- Hangs below the head of a lifting mast and holds one end of a chain pulley's pin; two lugs hold each pulley.
- Datum: the pin's centre. The head's flat underside is 100 above it.
- Pulley: 176 diameter. The lugs' inner faces stand 85 apart.
- Pin: 50 diameter, pushed in from one side. Its head is 85 across and 12 thick, and has two 9 mm screw holes on a 68 circle, straight above and below the centre.
- The pin must not turn, and must come out for a bearing change.
- Load: each chain pulls 13.3 kN on both sides of its pulley, 19 mm off the middle between the lugs, so up to 18 kN down on a lug.
- Damp, cold store.
- 160 a year.

The load is modest for steel plate. Beside the bore, a lug 110 wide and 20 thick keeps 59.6 × 20 = 1,190 mm², so 18 kN makes 15 MPa; the pin presses on its bore with 18 MPa. What sets the 20 mm is the pin's screws: M8 × 30 through a 12 mm head leaves 18 of thread in the lug.

The width of 110 gives the pin's 85 head a full seat, and a long weld to the mast head. The lower end is a half circle about the pin, which leaves the same steel all round.

I cut it from S355 by laser. The bore is 50.4, so the pin still passes through both lugs after welding has moved them a little. Every lug gets the two M8 threads, though only one of each pair uses them; then one shape serves all four places.

CAD program (CadQuery, mm):

```python
"""Pulley lug."""

import cadquery as cq

CLEARANCE = 40
BEARING_BORE = 50
PIN_HOLE = BEARING_BORE + 0.4
PIN_PCD = 68
RAISED = 950
FOOT_T = 25
FOOT_TOP = CLEARANCE + FOOT_T
INNER_Z, INNER_LENGTH = FOOT_TOP + 5 + RAISED, 2080
HEAD_Z = INNER_Z + INNER_LENGTH
PULLEY_Z = HEAD_Z - 100
LUG_T, LUG_W = 20, 110

PIN_SCREWS = [(0, PIN_PCD / 2), (0, -PIN_PCD / 2)]

lug = (
    cq.Workplane("XY")
    .moveTo(-LUG_W / 2, HEAD_Z - PULLEY_Z)
    .lineTo(-LUG_W / 2, 0)
    .threePointArc((0, -LUG_W / 2), (LUG_W / 2, 0))
    .lineTo(LUG_W / 2, HEAD_Z - PULLEY_Z)
    .close()
    .extrude(LUG_T)
    .faces(">Z")
    .workplane(origin=(0, 0, 0))
    .hole(PIN_HOLE)
    .pushPoints(PIN_SCREWS)
    .hole(8)
)

result = lug
```
